Above a winch, this part carries the power electronics of a cabinet that travels by van, about 9 kg in all; 80 a year. It rests on two side plates, 10 mm thick, centred at x ±133, with M5 threads at y 290 and 500 (x from the cabinet's middle, y from its front), and has 397 mm between the cabinet's walls. On it stand a 6.5 kg supply with M4 threads ±100 by ±45 about (0, 497), a servo drive with M4 threads at (5, 383) and (105, 383), a circuit board on posts ±40 by ±27 about (−72, 384), and a switchgear rail screwed at (±100, 305), while leads to the winch pass at (60, 419) and an M5 earth stud sits at (140, 390).

The load hangs between two supports 256 mm apart, so stiffness across that gap decides the shape. A flat 2 mm aluminium sheet would sag by more than a millimetre under 9 kg at rest, and several times that on a rough road. Turning up the front and rear edges to 18 mm makes the section about thirty times stiffer, for some 60 g.

The edges turn up, not down, which keeps the room below free for the winch. I choose 5052 because it takes a bend of 2 mm radius in 2 mm sheet, where hardened 6061 would crack.

At 310 mm wide, it leaves over 40 mm to each wall for leads and air. All holes are laser-cut in the flat: clearance for the units' screws from below, press fits for the board's posts, and a 20 mm hole with a grommet for the winch leads.

The part in OpenSCAD (millimetres):

```openscad
// Shelf.

$fn = 96;

EARTH_AT = [140, 390];
FRAME_X = 128;
FRAME_T = 10;
FRAME_SHELF_SCREWS = [290, 500];
SHELF_FROM = 262;
SHELF_TO = 566;
SHELF_WIDTH = 310;
SHELF_SHEET = 2;
SUPPLY_AT = [0, 497];
SUPPLY_SCREWS = [for (x = [-100, 100], y = [-45, 45]) [x, y]];
DRIVE_AT = [55, 383];
DRIVE_SCREWS = [[-50, 0], [50, 0]];
CONTROL_AT = [-72, 384];
CONTROL_POSTS = [for (x = [-40, 40], y = [-27, 27]) [x, y]];
RAIL_Y = 305;
RAIL_SCREW_X = 100;

SHELF_SCREWS = [for (way = [-1, 1], y = FRAME_SHELF_SCREWS) [way * (FRAME_X + FRAME_T / 2), y]];
RAIL_SCREWS = [[-RAIL_SCREW_X, RAIL_Y], [RAIL_SCREW_X, RAIL_Y]];
SHELF_HOLE = [60, 419];

t = SHELF_SHEET;
bend = t;     // inner radius of the bends
height = 18;  // of the flanges, from the sheet's outer face
eps = 0.01;

function shifted(spots, by) = [for (p = spots) p + by];

module bore(d, a, b, at = [[0, 0]]) {
    for (p = at)
        translate([p[0], p[1], a - eps])
            cylinder(d = d, h = b - a + 2 * eps);
}

// An upright outline with its two lower corners rounded about the bend centres.
module trough(r, top) {
    hull() {
        for (y = [SHELF_FROM, SHELF_TO])
            translate([y, bend + t])
                circle(r);
        translate([SHELF_FROM - r, bend + t])
            square([SHELF_TO - SHELF_FROM + 2 * r, top - bend - t]);
    }
}

// The sheet with a square bend and its flange at the front and the back.
module folded_sheet() {
    rotate([90, 0, 90])
        linear_extrude(SHELF_WIDTH, center = true)
            difference() {
                trough(bend + t, height);
                trough(bend, height + eps);
            }
}

module shelf() {
    difference() {
        folded_sheet();
        bore(20, 0, t, at = [SHELF_HOLE]);
        bore(5, 0, t, at = [EARTH_AT]);
        bore(5.5, 0, t, at = SHELF_SCREWS);
        bore(4.5, 0, t, at = concat(shifted(SUPPLY_SCREWS, SUPPLY_AT), shifted(DRIVE_SCREWS, DRIVE_AT), RAIL_SCREWS));
        bore(4.2, 0, t, at = shifted(CONTROL_POSTS, CONTROL_AT));
    }
}

shelf();
```
